An air motor's speed governor turns with the rotor at up to 12,000 rpm, and its central piece must lead the supply air in and carry the moving parts; 1,000 a year. Measured rearward from the rear bearing's 12.5 mm inner ring, the rotor offers an 8 mm journal to 2 mm and an M6 x 0.75 left-hand thread from 3.5 to 10.5 mm; two weights, 2.4 mm thick, swing on 1.5 x 10 mm pins at 4.5 mm and 10.8 mm radius; a valve sleeve of 10 mm bore rests at 6.5 mm, and its rear edge slides from 13.7 to 15.5 mm to shut off the air; a spring seat needs a circlip at 18.5 mm; and a 10 mm seal bush lies from 21.5 to 27.2 mm. Air enters from behind and needs 28 mm², the spring pushes with up to 23 N, and the surrounding bore is 28.6 mm.

Air duct, valve seat and weight carrier are one piece here, so the sleeve, the weights and the seal bush all run on one axis. It is turned from nitriding steel; the stem is nitrided and ground, because sleeve and bush both slide on it.

The stem is 9.97 mm outside with an 8 mm bore. Two saw cuts 1.6 mm wide, from 13.8 to 15.4 mm, form the ports: 2 x 1.6 x 10 = 32 mm². The sleeve's 1.8 mm of travel covers them with 0.1 mm to spare at each end. Two webs 2.5 mm wide remain between them, and the spring pulls these with 23 N / 4.9 mm² = 4.7 MPa.

The yoke is 27 mm long, which leaves 0.8 mm to the bore around it. Its 2.5 mm slots take the weights, and its 11 mm flats a spanner. A short 8.02 mm bore ahead of the thread centres the body on the rotor's journal. The narrow hub bears on the bearing's inner ring only.

The model, in FreeCAD:

```python
"""Governor body."""

import FreeCAD as App
import Part
from FreeCAD import Vector

SLIP = 0.03
CLIP_T, CLIP_SLOT = 1, 1.1  # DIN 471
GOVERNOR_CLIP = (9.6, 1.8, 3.3, 3, 2.4, 1.5)  # 10 x 1
SHIM_T = 0.5
PIVOT_SEAT = 1.48
BODY_D = 41
GOVERNOR_M, GOVERNOR_PITCH = 6, 0.75  # left-hand, so that starting tightens it
SPACER_BORE = 8.02
YOKE_D, YOKE_AF, YOKE_Z, YOKE_END = 27, 11, 2.5, 6.5  # its flats take a spanner
FORK_W, FORK_ROOT, PIVOT_R, PIVOT_Z = 2.5, 5.1, 10.8, (YOKE_Z + YOKE_END) / 2
STEM_D, STEM_BORE, STEM_L, TRAVEL = 10, 8, 26.7, 1.8
SPRING_FITTED = 9.5
SPRING_Z = YOKE_END + 1
SHIM_Z = SPRING_Z + SPRING_FITTED
SHUT_Z, STEM_CLIP_Z = SHIM_Z - 1.5, SHIM_Z + SHIM_T + 1  # the spring seat's two faces
PORT_W, PORT_WEB, PORT_Z = 1.6, 2.5, SHUT_Z - TRAVEL / 2  # two saw cuts
GOVERNOR_HUB_D, GOVERNOR_THREAD = 10.5, (GOVERNOR_M, GOVERNOR_PITCH, 2.5, 10.5)
STEM_GROOVE = (GOVERNOR_CLIP[0], STEM_CLIP_Z + CLIP_T - CLIP_SLOT, STEM_CLIP_Z + CLIP_T)
STEM_UNDERCUT = (STEM_GROOVE[0], YOKE_END, YOKE_END + CLIP_SLOT)
GOVERNOR_OUT = [(GOVERNOR_HUB_D, 0), (GOVERNOR_HUB_D, YOKE_Z), (YOKE_D, YOKE_Z), (YOKE_D, YOKE_END),
                (STEM_D - SLIP, YOKE_END), (STEM_D - SLIP, STEM_L, 0.4)]
GOVERNOR_IN = [(SPACER_BORE, 0), (SPACER_BORE, GOVERNOR_THREAD[2]), (GOVERNOR_M, GOVERNOR_THREAD[2]),
               (GOVERNOR_M, GOVERNOR_THREAD[3]), (STEM_BORE, GOVERNOR_THREAD[3]), (STEM_BORE, STEM_L)]


def chamfered(outline):
    """The corners of a (diameter, z) outline in the XZ plane, with its chamfers cut."""
    corners, points = [Vector(d / 2, 0, z) for d, z, *_ in outline], []
    for i, (corner, (_, _, *size)) in enumerate(zip(corners, outline)):
        sides = corners[i - 1], corners[(i + 1) % len(corners)]
        points += [corner + (side - corner).normalize() * size[0] for side in sides] if size else [corner]
    return points


def section(outside, inside):
    """Half section of a turned piece, ready to revolve."""
    points = chamfered(outside + inside[::-1])
    return Part.Face(Part.makePolygon(points + points[:1]))


def groove(root, start, end, open_to=BODY_D + 1):
    ring = Part.makeCylinder(open_to / 2, end - start, Vector(0, 0, start))
    return ring.cut(Part.makeCylinder(root / 2, end - start, Vector(0, 0, start)))


def notches(count, root, width, start, length, angle=0):
    """Straight cuts that open outward from the radius root."""
    box = Part.makeBox(BODY_D, width, length, Vector(root, -width / 2, start))
    return [box.rotated(Vector(0, 0, 0), Vector(0, 0, 1), angle + i * 360 / count) for i in range(count)]


def flats(across, start, length, angle=90):
    return notches(2, across / 2, BODY_D, start, length, angle)


body = section(GOVERNOR_OUT, GOVERNOR_IN).revolve(Vector(0, 0, 0), Vector(0, 0, 1), 360)
cuts = [groove(*STEM_GROOVE), groove(*STEM_UNDERCUT)]
cuts += flats(YOKE_AF, 0, YOKE_END)
cuts += notches(2, FORK_ROOT, FORK_W, 0, YOKE_END)
cuts += flats(PORT_WEB, PORT_Z - PORT_W / 2, PORT_W)
for x in (-PIVOT_R, PIVOT_R):
    cuts.append(Part.makeCylinder(PIVOT_SEAT / 2, YOKE_D, Vector(x, -YOKE_D / 2, PIVOT_Z), Vector(0, 1, 0)))
for tool in cuts:
    body = body.cut(tool)

result = body.removeSplitter()
Part.show(result)
```
